An air piston drives a glue plunger through this rod, 30 mm each way at up to 60 mm/s. The air side pulls upwards with up to 1,090 N and pushes down with 1,180 N. From the plunger's top face to the air piston's lower face is 166 mm. The plunger has a 12 mm bore and a 4 mm cross pin 6 mm below that face, and must be free to align itself. In the same bore lies an 8 mm check ball, its top 21.35 mm below that face when seated; the rod must stop it after about 3 mm of lift. The glue leaves the bore through a 5 mm cross hole, 17 mm below the face, which must stay open. The piston is 12 mm thick with an M10 × 1 thread, locked by a 5 mm nut; above the nut, 10 mm is free. Between them the rod passes a bronze guide, a PTFE-lined bush and a clamped switch collar, all with 14 mm bores, and two 14 mm lip seals, which are pushed on from the piston's end. One end works in glue at 180 °C. Yearly need: 200.

The rod slides through seals for its whole life, so it starts as hardened shafting, ground to 13.94 mm, which leaves 0.06 mm in the guide. Only its ends are turned.

The lower nose is 11.5 mm in a 12 mm bore, and its cross hole is 4.2 mm for a 4 mm pin. The plunger can therefore float and follow its own barrel. Pushing goes through the shoulder above the nose; pulling goes through the pin. At the cross hole about 56 mm² remain, so 1,090 N gives 20 MPa.

The nose's last 5 mm are only 5 mm thick, so that glue can pass round them to the plunger's cross hole. This tip ends 18.4 mm below the shoulder and stops the check ball after 2.95 mm of lift.

At the top, a 15° ramp falls from 13.94 to 12.5 mm, so the seals ride up instead of being cut by an edge. Above it are an 8.5 mm relief and 17 mm of M10 × 1 for piston and nut. The rod ends in a stub with flats 7 mm across, to hold it while the nut is tightened.

CAD program (CadQuery, mm):

```python
"""Pump rod, piston's end up. z = 0 is the tip of the nose; the plunger's top face is at z = 18.4."""

import math
import cadquery as cq

SIDES = (-1, 1)

RAMP_CONE = 15
PUMP_ROD_D = 14
PLUNGER_L = 46
LOCK_PIN_Z = 40
LOCK_PIN_D = 4
ROD_NOSE, ROD_SHANK, ROD_STUB, ROD_FLATS, ROD_FLATS_L = 18.4, 166, 6, 7, 5.5
ROD_SHOULDER = ROD_NOSE + ROD_SHANK

lead = 0.5  # chamfer at both ends
ramp = 12.5  # diameter at the upper end of the shank, from which a seal rides up
shank_d = PUMP_ROD_D - 0.06
ramp_length = (shank_d - ramp) / 2 / math.tan(math.radians(RAMP_CONE))
top = ROD_SHOULDER + 19 + ROD_STUB

# (radius, height)
points = [
    (0, 0),
    (5 / 2 - lead, 0),
    (5 / 2, lead),
    (5 / 2, 5),
    (11.5 / 2, 5),
    (11.5 / 2, ROD_NOSE),
    (shank_d / 2, ROD_NOSE),
    (shank_d / 2, ROD_SHOULDER - ramp_length),
    (ramp / 2, ROD_SHOULDER),
    (8.5 / 2, ROD_SHOULDER),
    (8.5 / 2, ROD_SHOULDER + 2),
    (10 / 2, ROD_SHOULDER + 2),
    (10 / 2, ROD_SHOULDER + 19),
    (8 / 2, ROD_SHOULDER + 19),
    (8 / 2, top - lead),
    (8 / 2 - lead, top),
    (0, top),
]

rod = cq.Workplane("XZ").polyline(points).close().revolve(360, (0, 0, 0), (0, 1, 0))

spanner_flats = (
    cq.Workplane("XY", origin=(0, 0, top - ROD_FLATS_L))
    .pushPoints([(s * ROD_FLATS * 3 / 4, 0) for s in SIDES])
    .rect(ROD_FLATS / 2, 2 * ROD_FLATS)
    .extrude(ROD_FLATS_L)
)

lock_pin_hole = (
    cq.Workplane("XZ", origin=(0, 0, LOCK_PIN_Z - PLUNGER_L + ROD_NOSE))
    .circle((LOCK_PIN_D + 0.2) / 2)
    .extrude(PUMP_ROD_D, both=True)
)

result = rod.cut(spanner_flats).cut(lock_pin_hole)
```
